School robots need a standard face for tools, with an electrical socket beside it. This part sits on the last joint's output. Heights count from that output face toward the tool, in mm.

- Output: a ring 32 across with an 18 centring bore, 2.5 deep; six M3 threads on a 25 circle; a 2.5 dowel. A lead comes out of its centre.
- Fixed parts round the ring reach −0.5 within a 60 circle. The wrist's shell, 78 across, ends at −5 and must not be touched.
- Tool face at 14: ISO 9409-1-50-4-M6, with a 31.5 H7 recess 6 deep and a 6 H7 pin hole, plus two M6 on a 63 circle for our gripper.
- An M8 panel socket, reached from the side.
- A circuit board of 14.6 × 22, 4.6 high with its plugs, lies inside, wired to both.
- Load: 0.85 kg of gripper and payload; 25 N m peak about the axis.
- Outside diameter at most 86. 1,500 a year.

Tool face, recess and centring are round, so the part is turned from 6061-T6; pockets and a flat are milled afterwards. It is 78 mm across like the wrist. Its rim reaches back to −4.5, which leaves a 0.5 mm gap to the shell and hides the joint.

Six M3 hold it to the output. At 3 kN each and friction 0.15 they carry 6 × 3,000 × 0.15 × 0.0125 = 34 N m, above the 25 N m peak. Their heads sink into 6 mm counterbores in the recess's floor, so a tool's spigot never meets them. They clamp 4.8 mm of metal.

The electrics enter from behind. The board lies in a pocket on one side, and the socket screws into an M8 × 1 thread on the other, through a flat that gives it a square seat. The flat is 3.2 mm deep and runs over the full height, from −4.5 to 14, so that a spanner gets onto the socket on the bench. In a slot 12 mm high the socket's hexagon, 10 mm across flats and 3 thick, would lie wholly sunk, with only 1 mm on either side. Behind the flat the rim is still 1.8 mm thick. A channel 5 mm wide joins the two across the centre, where the lead arrives. It is 5.4 deep and leaves 2.6 mm under the recess.

The part in CadQuery (millimetres):

```python
"""Tool flange."""

import math
import cadquery as cq

FLANGE_L = 61.5
WRIST_D = 78
J6_SEAM = 42.5
SEAM_GAP = 0.5
OUT_PCD, OUT_SCREW = 25, 3
SLIP = 0.04
PILOT_D, PILOT_L, WAY_D = 18, 2, 14  # spigot that enters the output's bore, and the way through it for the lead
DOWEL_D = 2.5
OUTPUT_6 = 47.5
FLANGE_T, RECESS_D, RECESS_DEPTH, ISO_PCD, TOOL_PCD, FLANGE_WEB = FLANGE_L - OUTPUT_6, 31.5, 6, 50, 63, 4.8
FLANGE_RIM = J6_SEAM + SEAM_GAP - OUTPUT_6
FLAT_X, TOOL_SOCKET_Z, SOCKET_THREAD_L = 35.8, 6, 8
PIN_D, PIN_DEPTH, PIN_SPOTS = 6, 6, [(-ISO_PCD / 2, 0)]  # the standard's locating hole, 6 H7, midway between two M6
FLANGE_RECESS_D, POCKET_R, WAY_DEPTH = 68, 2.2, 5.4
FLANGE_POCKETS = {"socket": (22.4, 10.8, 16, 10.5), "board": (-23.5, 17.6, 23, 5), "vias": (-23.5, 17.6, 13, 5.4), "leads": (-16.5, 8, 7.6, 4), "channel": (0, 44, 5, 5.4)}  # x, length, width, depth

COARSE = {2: 0.4, 2.5: 0.45, 3: 0.5, 4: 0.7, 5: 0.8, 6: 1.0, 8: 1.25}
CLEAR = {2: 2.4, 2.5: 2.9, 3: 3.4, 4: 4.5, 5: 5.5, 6: 6.6}
POINT = 140


def circle(pcd, count, start=0.0):
    return [(pcd / 2 * math.cos(a), pcd / 2 * math.sin(a)) for a in (math.radians(start + 360 * k / count) for k in range(count))]


def blind_hole(d, depth, kind):
    """A tapped or reamed hole with its pilot drilling, from the origin along -z."""
    if kind == "tap":
        drill_d, drill_depth = round(d - COARSE[d], 2), depth + 1.5 * COARSE[d] + 0.1
    else:
        drill_d, drill_depth = round(d - 0.2, 1), depth + 0.6
    tip = drill_depth + drill_d / 2 / math.tan(math.radians(POINT / 2))
    return (
        cq.Workplane("XZ")
        .polyline([(0, 0.5), (d / 2, 0.5), (d / 2, -depth), (drill_d / 2, -depth), (drill_d / 2, -drill_depth), (0, -tip)])
        .close()
        .revolve(360, (0, 0, 0), (0, 1, 0))
    )


def drill(body, tool, z, spots, from_below=False):
    """Cut like holes that enter at height z, downward or from below."""
    if from_below:
        tool = tool.rotate((0, 0, 0), (1, 0, 0), 180)
    for x, y in spots:
        body = body.cut(tool.translate((x, y, z)))
    return body


PILOT = (PILOT_D - SLIP) / 2
PORT_BOARD_X = -24.5
PORT_FLOOR = FLANGE_POCKETS["board"][3]
TOOL_SPOTS, PORT_SPOTS = circle(TOOL_PCD, 2, 90), [(PORT_BOARD_X, y) for y in (-8.3, 8.3)]
RECESS_FLOOR = FLANGE_T - RECESS_DEPTH

# disc with the tool's recess on top and the rim below
flange = (
    cq.Workplane("XY", origin=(0, 0, FLANGE_RIM))
    .circle(WRIST_D / 2)
    .extrude(FLANGE_T - FLANGE_RIM)
    .faces(">Z").edges().chamfer(0.5)
    .faces(">Z").workplane().circle(RECESS_D / 2).cutBlind(-RECESS_DEPTH)
    .faces(">Z").edges(cq.selectors.RadiusNthSelector(0)).chamfer(0.4)
    .faces("<Z").workplane().circle(FLANGE_RECESS_D / 2).cutBlind(FLANGE_RIM)
    .faces("<Z").edges().chamfer(0.4)
)

# spigot
flange = flange.union(
    cq.Workplane("XY", origin=(0, 0, -PILOT_L)).circle(PILOT).extrude(PILOT_L).faces("<Z").edges().chamfer(0.3)
)

for x, length, width, depth in FLANGE_POCKETS.values():
    flange = flange.cut(
        cq.Workplane("XY", origin=(x, 0, -PILOT_L))
        .rect(length, width)
        .extrude(depth + PILOT_L)
        .edges("|Z").fillet(POCKET_R)
    )

# flat and thread for the tool socket
tool_socket = cq.Workplane("YZ", origin=(FLAT_X, 0, TOOL_SOCKET_Z))
flange = flange.cut(tool_socket.rect(WRIST_D, WRIST_D).extrude(5))  # past both ends, so that a spanner gets onto the socket
flange = flange.cut(tool_socket.circle(8 / 2).extrude(-SOCKET_THREAD_L - 0.1))

# way for the lead
flange = flange.cut(cq.Workplane("XY", origin=(0, 0, -PILOT_L)).circle(WAY_D / 2).extrude(PILOT_L + WAY_DEPTH))

# screws into the output
flange = (
    flange.copyWorkplane(cq.Workplane("XY", origin=(0, 0, RECESS_FLOOR)))
    .pushPoints(circle(OUT_PCD, 6, 30))
    .cboreHole(CLEAR[OUT_SCREW], 6, RECESS_FLOOR - FLANGE_WEB)
)

# face
flange = drill(flange, blind_hole(6, 10, "tap"), FLANGE_T, [*circle(ISO_PCD, 4, 45), *TOOL_SPOTS])
flange = drill(flange, blind_hole(PIN_D + 0.01, PIN_DEPTH, "ream"), FLANGE_T, PIN_SPOTS)

# back
flange = drill(flange, blind_hole(DOWEL_D + 0.03, 3.5, "ream"), 0, circle(OUT_PCD, 1, 60), from_below=True)
flange = drill(flange, blind_hole(2, 4.2, "tap"), PORT_FLOOR, PORT_SPOTS, from_below=True)

result = flange
```
